- The pivot of a bell crank in a pallet truck's lift linkage. It joins the crank plate to its bearings.
- Datum: the midpoint between two fixed cheeks, along the pivot axis.
- Cheeks: inner faces at ±21.
- Crank plate: structural steel, 15 thick, its middle at +4. Its outline round the pivot has a radius of 24.
- Pin: Ø20, fixed in the cheeks.
- Bearings: two lined bushes, 20 bore, 23 outside, 20 long, pressed in.
- Worst load: 33 kN across the axis, from the crank plate, with an overload set off centre.
- Motion: 39° back and forth at each lift, about 15 lifts an hour.
- Dust; no regular greasing.
- 400 a year.

A 15 mm plate alone cannot house 40 mm of bush, so a sleeve is welded through it. S355 matches the crank plate and welds readily. The sleeve is turned.

Its length is 41, which leaves 0.5 to each cheek and takes both bushes with 1 mm between them. Because the plate sits 4 off the middle, the nearer bush carries 69% of the load: 22.8 kN over 20 × 20 mm, or 57 MPa.

The outside diameter divides the metal between sleeve and plate. At Ø34 the sleeve wall is 5.5 and the plate keeps nearly 7 round its hole.

Welding pulls a thin sleeve out of round, and the bushes need a true seat. The bore is therefore turned 0.8 small and reamed to 23 after welding. Half-millimetre chamfers at both ends lead the bushes in.

The part in build123d (millimetres):

```python
"""Crank hub."""

from build123d import *

CHEEK_T = 10
CRANK_CHEEK_Y = (180, 232)
CRANK_HUB = (34, CRANK_CHEEK_Y[1] - CRANK_CHEEK_Y[0] - CHEEK_T - 1)
MAIN_PIN = 20


def anticlockwise(points):
    turns = sum(a[0] * b[1] - a[1] * b[0] for a, b in zip(points, [*points[1:], points[0]]))
    return [p[:2] for p in (points if turns > 0 else points[::-1])]


def section(points):
    """Half the section of a turned piece, as diameter and z; a third number at a corner is its chamfer."""
    with BuildSketch() as sketch:
        Polygon(*anticlockwise([(d / 2, z) for d, z, *_ in points]), align=None)
        for d, z, *own in points:
            if own:
                chamfer(sketch.vertices().sort_by_distance((d / 2, z, 0))[0], own[0])
    return Plane.XZ * sketch.sketch


def sleeve(bore, outside, length):
    with BuildPart() as part:
        revolve(section([(bore, -length / 2, 0.5), (outside, -length / 2, 0.5), (outside, length / 2, 0.5), (bore, length / 2, 0.5)]), Axis.Z)
    return part.part


result = sleeve(MAIN_PIN + 3, *CRANK_HUB)
```
